Each ankle of a small walking robot is driven by a servo in front and needs a plain bearing behind, ten pieces a year. The bearing turns with the shin: it sits in a seat 10.7 mm across and 2 mm deep in the shin's rear face. After a gap of 0.5 mm comes the foot's printed post, 6 mm thick, with a bore of 10.85 mm in which it runs. An M3 x 30 screw with a 5.7 mm head goes in from the rear, through bearing and shin, and must reach at least 4 mm into the servo's output, whose end lies 19.2 mm in front of the seat's floor. The ankle swings about 20° each way, dry and indoors, under at most 22 N, and the bearing has to be pulled out by hand for repairs.

Slow swinging under a light load, without grease, suits acetal against a printed bore. Even if the bush carried all 22 N, the pressure would be 22 / (10.5 x 6) = 0.35 MPa. Ten a year are quickly turned from bar, with the journal and the head's counterbore cut in one chucking.

The outside is 10.5 mm, which gives 0.35 mm of running clearance in the post. The length is also 10.5 mm: 2 mm in the shin, 0.5 mm of gap, 6 mm in the post, and 2 mm standing out behind to be gripped.

The screw's head sits in a counterbore 6 mm wide and 4 mm deep, so 6.5 mm of acetal lies under it. The 30 mm screw then reaches 30 - 6.5 - 19.2 = 4.3 mm into the output. Chamfers of 0.3 mm help the bush into both bores.

The part in CadQuery (millimetres):

```python
"""Ankle bush. Sits in the shin's tongue, and runs in the whole thickness of the sole's post."""

import cadquery as cq

BUSH_D = 10.5
BUSH_BORE = 3.2
BUSH_CHAMFER = 0.3
ANKLE_BUSH_L = 10.5
ANKLE_SINK_D = 6
ANKLE_SINK_H = 4

result = (
    cq.Workplane("XY")
    .circle(BUSH_D / 2)
    .extrude(ANKLE_BUSH_L)
    .edges("%CIRCLE")
    .chamfer(BUSH_CHAMFER)
    .faces(">Z")
    .workplane(origin=(0, 0, ANKLE_BUSH_L))
    .cboreHole(BUSH_BORE, ANKLE_SINK_D, ANKLE_SINK_H)
)
```
